Left half of the gearbox in a walking toy; 100,000 a year. Datum: the cross shaft's axis and the joint plane with the right half. Positions are (back, up) in mm.
- Bears an acetal hub of 11 mm on the cross shaft. A crank 23 mm out loads it with 33 N at mid-stroke.
- Steel pins: idler 2 mm at (16.9, -6.2); clutch 2 mm at (28.4, 3.5), both ending 12.5 mm out; input shaft at (34.7, -10.1), 3 mm thick from 6 mm out, turning at 2,800 rpm.
- Motor's 6 mm bearing boss at (56.6, -13), its face 9 mm out.
- The idler gear's hub ends 0.7 mm out and needs 0.5 mm of room for its gate mark.
- The right half's ears have 2.4 mm holes, for 2.2 × 6.5 mm tapping screws, with 4.2 × 0.8 mm recesses at (-20.1, 1), (12, 21.6), (46.6, 7) and (70.5, -1.9).
- Stands on a 55 mm long block, centred at 24, top at -23; ribs hold it down at +18.
- A 5 mm axle crosses at (50, 0).
- The terminals of a switch and a charging socket end at (-13.5, -21.1), under the front; their leads need head room.
- Cradle ribs stand 10.6 mm out.
- Greased; keeps out fibre.

I mould it in PA6, which runs well against the acetal hub. The half is an open tray, 9 mm deep inside with 1.5 mm walls, drafted from the rim.

The 33 N on the overhung crank becomes 33 × (23 + 10)/20, about 55 N, at the near wall. On an 11 mm hub and the 1.2 mm of wall that the lead-in leaves, that is some 4 MPa, so a plain 11.25 mm bore will do.

The thin pins need more length than the wall gives. The clutch and idler bosses stand outward to 13.8 mm; the input shaft's boss stands inward and gives its 3 mm part a 4 mm bearing behind the lead-in. The idler's boss also stands inward, to 1.2 mm, 0.5 mm short of its gear's hub.

Behind 43 mm the top steps down to 3.5 mm below the shaft line, so the axle passes over it. Two keys underneath straddle the block and fix the box lengthwise. Four ears carry 4 mm dowels round their screw holes, which line up the bores of both halves.

The part in FreeCAD (millimetres):

```python
"""Left case. x runs back, y up and z outward from the joint plane; the cross shaft's axis is at (0, 85)."""

import math
import FreeCAD as App
import Part
from FreeCAD import Vector


def polar(r, degrees, centre=(0, 0)):
    return centre[0] + r * math.cos(math.radians(degrees)), centre[1] + r * math.sin(math.radians(degrees))


HIP_Z = 85
WALL = 1.5
DRAFT = 1
FINE_DRAFT = 0.5
PLAY = 0.25
LEAD = 0.3
PILOT = 1.8
LUG_D, LUG_OUT, LUG_THICK = 6.5, 3.6, 4.2                   # screw ears on the rim of a half shell
DOWEL_D, DOWEL_L = 4, 0.8                                   # round each of their screws
BAY_L = 52
BAY_Y = 24
BAY_TOP = 62
CASE_KEY = 2.5
MODULE = 0.5
PINION, WHEEL, LAST_PINION, LAST_WHEEL = 15, 45, 18, 54     # three stages of 3:1
PULLEY_FLANGE = 2.2
CROSS = (0, HIP_Z)
IDLER = polar(MODULE * (LAST_PINION + LAST_WHEEL) / 2, -20, CROSS)
CLUTCH = polar(MODULE * (PINION + WHEEL) / 2, 40, IDLER)
INPUT = polar(MODULE * (PINION + WHEEL) / 2, -65, CLUTCH)
MOTOR = polar(22, -7.5, INPUT)
CASE_X, CASE_FRONT, CASE_STEP, CASE_BACK, CASE_TOP, CASE_LOW = 9, -16.5, 43, 70, 103, 81.5
CASE_BEVEL = (9, 15)                        # head room over the terminals of switch and charging socket
CASE_LUGS = [(CASE_FRONT, 86, 180), (12, CASE_TOP, 90), (CASE_STEP, 92, 0), (CASE_BACK - 1.8, CASE_LOW - 1.2, 50)]
PIN_D, PIN_L, SHOULDER_D = 2, 25, 3
FACE = 3
CLUTCH_X = 0.7
BELT_X = 14
IDLER_END, GATE_ROOM = 0.7, 0.5             # the idler's hub ends clear of the case, for its gate mark
INPUT_STEPS = (-CASE_X - 1, CLUTCH_X + FACE + 2.3, BELT_X - PULLEY_FLANGE, BELT_X + PULLEY_FLANGE)
HUB_D = 11


def outline(corners, radii, inset, z):
    """Closed wire through counter-clockwise corners, rounded to their radii and then offset inward."""
    bends = []
    for i, (corner, r) in enumerate(zip(corners, radii)):
        before = (corner - corners[i - 1]).normalize()
        after = (corners[(i + 1) % len(corners)] - corner).normalize()
        n1, n2 = Vector(-before.y, before.x, 0), Vector(-after.y, after.x, 0)
        bisector = n1 + n2
        miter = bisector * (1 / (1 + n1.dot(n2)))
        base = corner + Vector(0, 0, z)
        if r:
            turn = math.copysign(1, before.cross(after).z)
            centre = base + miter * (turn * r)
            reach = inset - turn * r
            bisector.normalize()
            bends.append([centre + n * reach for n in (n1, bisector, n2)])
        else:
            bends.append([base + miter * inset])
    edges = []
    for i, bend in enumerate(bends):
        edges.append(Part.LineSegment(bends[i - 1][-1], bend[0]).toShape())
        if len(bend) == 3:
            edges.append(Part.Arc(*bend).toShape())
    return Part.Wire(edges)


def drafted(corners, radii, root, tip, inset=0):
    """Solid along z on a rounded outline, drafted toward the tip."""
    end = inset + abs(tip - root) * math.tan(math.radians(DRAFT))
    return Part.makeLoft([outline(corners, radii, inset, root), outline(corners, radii, end, tip)], True, True)


def rectangle(width, length, x, y, angle=0):
    turn = App.Rotation(Vector(0, 0, 1), angle)
    return [Vector(x, y, 0) + turn.multVec(Vector(sx * width / 2, sy * length / 2, 0))
            for sx, sy in ((-1, -1), (1, -1), (1, 1), (-1, 1))]


def cone(wide, narrow, root, tip, place):
    seat, way = Vector(place[0], place[1], root), Vector(0, 0, tip - root)
    if wide != narrow:
        return Part.makeCone(wide / 2, narrow / 2, abs(tip - root), seat, way)
    return Part.makeCylinder(wide / 2, abs(tip - root), seat, way)


def boss(d, root, tip, *places, draft=FINE_DRAFT, lead=0):
    """Round bosses along z, d wide at the root and drafted toward the tip, which may have a lead-in."""
    end = d - 2 * abs(tip - root) * math.tan(math.radians(draft))
    studs = []
    for place in places:
        stud = cone(d, end, root, tip, place)
        if lead:
            rim = [e for e in stud.Edges if isinstance(e.Curve, Part.Circle) and abs(e.CenterOfMass.z - tip) < 1e-5]
            stud = stud.makeChamfer(lead, rim)
        studs.append(stud)
    return studs


def lead_in(d, mouth, floor, place, lead):
    return cone(d + 2 * lead, d - lead, mouth, mouth + math.copysign(1.5 * lead, floor - mouth), place)


def bore(d, mouth, floor, *places, draft=0, lead=0):
    """Holes along z, d wide at the mouth, which may have a lead-in."""
    end = d - 2 * abs(floor - mouth) * math.tan(math.radians(draft))
    holes = []
    for place in places:
        holes.append(cone(d, end, mouth, floor, place))
        if lead:
            holes.append(lead_in(d, mouth, floor, place, lead))
    return holes


def pilot(mouth, floor, *places):
    """Holes for tapping screws."""
    return bore(PILOT, mouth, floor, *places, draft=FINE_DRAFT)


def journal(d, inner, outer, *places):
    """Bores for pins, d wide behind a lead-in at the inner end, and drafted open toward the outer."""
    wide = d + 2 * abs(outer - inner) * math.tan(math.radians(FINE_DRAFT))
    holes = bore(wide, outer, inner, *places, draft=FINE_DRAFT)
    return holes + [lead_in(d, inner, outer, place, LEAD) for place in places]


def add(shape, parts):
    return shape.multiFuse(parts).removeSplitter()


def cut(shape, tools):
    for tool in tools:
        shape = shape.cut(tool)
    return shape.removeSplitter()


def lug_screws(lugs):
    return [polar(LUG_OUT, a, (x, y)) for x, y, a in lugs]


PLAN = [Vector(x, y, 0) for x, y in (
    (CASE_FRONT + CASE_BEVEL[0], BAY_TOP), (CASE_BACK, BAY_TOP), (CASE_BACK, CASE_LOW), (CASE_STEP, CASE_LOW),
    (CASE_STEP, CASE_TOP), (CASE_FRONT, CASE_TOP), (CASE_FRONT, BAY_TOP + CASE_BEVEL[1]))]
PLAN_RADII = [5, 5, 5, 2, 5, 5, 5]

case = drafted(PLAN, PLAN_RADII, 0, CASE_X + WALL)
ears = [drafted(rectangle(2 * LUG_OUT + LUG_D, LUG_D, x, y, a), [2.2] * 4, 0, LUG_THICK) for x, y, a in CASE_LUGS]
# two keys straddle the block on which the gearbox stands
keys = [drafted(rectangle(CASE_KEY, CASE_KEY + 1, BAY_Y + s * (BAY_L / 2 + WALL + CASE_KEY / 2), BAY_TOP + 0.5 - CASE_KEY / 2),
                [0] * 4, 0, CASE_X + WALL) for s in (1, -1)]
case = add(case, ears + keys)
case = cut(case, [drafted(PLAN, PLAN_RADII, 0, CASE_X, inset=WALL)])

# Each tapped ear has a dowel that locates in the other half's ear.
screws = lug_screws(CASE_LUGS)
case = add(case, boss(DOWEL_D, 0, -DOWEL_L, *screws, lead=LEAD))
case = cut(case, pilot(-DOWEL_L, LUG_THICK, *screws))
case = cut(case, bore(HUB_D + PLAY, CASE_X, CASE_X + WALL, CROSS, lead=LEAD))
case = add(case, boss(5, CASE_X, PIN_L / 2 + 1.3, IDLER, CLUTCH))

seat, idler_seat = INPUT_STEPS[1] + 0.2, IDLER_END + GATE_ROOM
case = add(case, boss(5, CASE_X, idler_seat, IDLER) + boss(SHOULDER_D + 3, CASE_X, seat, INPUT))
case = cut(case, bore(PIN_D + PLAY, idler_seat, PIN_L / 2 + 0.2, IDLER, draft=FINE_DRAFT, lead=LEAD))
case = cut(case, journal(SHOULDER_D + 0.15, seat, CASE_X + WALL, INPUT))
case = cut(case, journal(PIN_D + 0.15, CASE_X, PIN_L / 2 + 1.3, CLUTCH))
case = cut(case, bore(6.15, CASE_X, CASE_X + WALL, MOTOR, lead=LEAD))    # the front bearing boss of a motor 130

result = case
Part.show(result)
```
